Two electric jacks bend a robot's elbow, pushing with 3 kN each. Their rear ends sit on a 20 mm cross shaft inside the lower arm, and a pair of plates has to hold that shaft. From the shoulder axis, the jack shaft lies 110 mm ahead and 92 mm up. Each plate can hang on two shafts that the arm already has: 25 mm at the shoulder itself, and 20 mm at 250 mm ahead on the same level. The jacks aren't centred, so one plate takes 3.6 kN. The plate stands between a lift jack's eye, 99.5 mm from the arm's middle, and the arm's side member at 160 mm. It must not creep along the shoulder shaft. That shaft is hardened, and for each plate it has a flat sunk into its rear, 9 mm wide, 1 mm deep and centred 107.5 mm from the arm's middle. We build 50 plates a year.

Three shafts make a triangle, and the plate follows it. The jack's push then goes down two legs into the other two shafts, mostly as straight tension and compression.

It is milled from 15 mm 6061-T6, with all three bores 0.03 mm over their shafts. On the jack shaft, 3,600 N / (20 × 15) = 12 MPa of bearing pressure is low for this alloy. The corner round that bore has a 22 mm radius, which leaves 10.5 mm of metal at the thinnest point of its outer side.

A triangular window removes the middle, where little load passes. The legs beside it stay at least 39 mm wide. Even if one leg took the full 3.6 kN, it would see 3,600 / (39 × 15) = 6 MPa. The window's corners have a 9 mm radius, so a stout cutter can make them.

An M8 set screw through the rear edge sits in the shoulder shaft's sunk flat and keeps the plate from creeping along it.

CAD program (FreeCAD, mm):

```python
"""Anchor plate. The shoulder axis is the origin; -x points ahead, and y up."""

import math

import FreeCAD as App
import Part
from FreeCAD import Vector

NX = Vector(-1, 0, 0)
NZ = Vector(0, 0, -1)
SLIP = 0.03
LIFT_PIN = (-250, 0)
ANCHOR_PIN = (-110, 92)
SHOULDER_D = 25
SHAFT_D = 20
ANCHOR_T = 15


def outline(*corners):
    """A face through rounded corners (x, y, radius)."""
    points = [Vector(x, y, 0) for x, y, radius in corners]
    arcs = []
    for k, corner in enumerate(corners):
        p, radius = points[k], corner[2]
        before = (points[k - 1] - p).normalize()
        after = (points[(k + 1) % len(points)] - p).normalize()
        half = before.getAngle(after) / 2
        setback = radius / math.tan(half)
        middle = (before + after).normalize() * (radius / math.sin(half) - radius)
        arcs.append((p + before * setback, p + middle, p + after * setback))
    edges = []
    for k, (start, middle, end) in enumerate(arcs):
        edges.append(Part.Arc(start, middle, end).toShape())
        edges.append(Part.LineSegment(end, arcs[(k + 1) % len(arcs)][0]).toShape())
    return Part.Face(Part.Wire(edges))


def plate(thickness, *corners):
    return outline(*corners).extrude(Vector(0, 0, thickness))


def bore(at, way, d, depth, lead=0):
    """A hole, with a lead-in chamfer or countersink at its mouth."""
    hole = Part.makeCylinder(d / 2, depth, at, way)
    if lead:
        hole = hole.fuse(Part.makeCone(d / 2 + lead, d / 2, lead, at, way))
    return hole


def holes(shape, points, d, top, lead=0):
    """Holes down from the face at z = top, through to z = 0."""
    for x, y in points:
        shape = shape.cut(bore(Vector(x, y, top), NZ, d, top, lead))
    return shape


piece = plate(ANCHOR_T, (24, -24, 22), (24, 14, 22), (ANCHOR_PIN[0], ANCHOR_PIN[1] + 26, 22), (LIFT_PIN[0] - 21, 12, 18), (LIFT_PIN[0] - 21, -21, 18))
piece = piece.cut(plate(ANCHOR_T, (-30, 2, 9), (ANCHOR_PIN[0], 66, 9), (-215, 2, 9)))
piece = holes(piece, [(0, 0)], SHOULDER_D + SLIP, ANCHOR_T, lead=0.5)
piece = holes(piece, [LIFT_PIN, ANCHOR_PIN], SHAFT_D + SLIP, ANCHOR_T, lead=0.5)
piece = piece.cut(bore(Vector(24, 0, ANCHOR_T / 2), NX, 8, 16))

result = piece
Part.show(result)
```
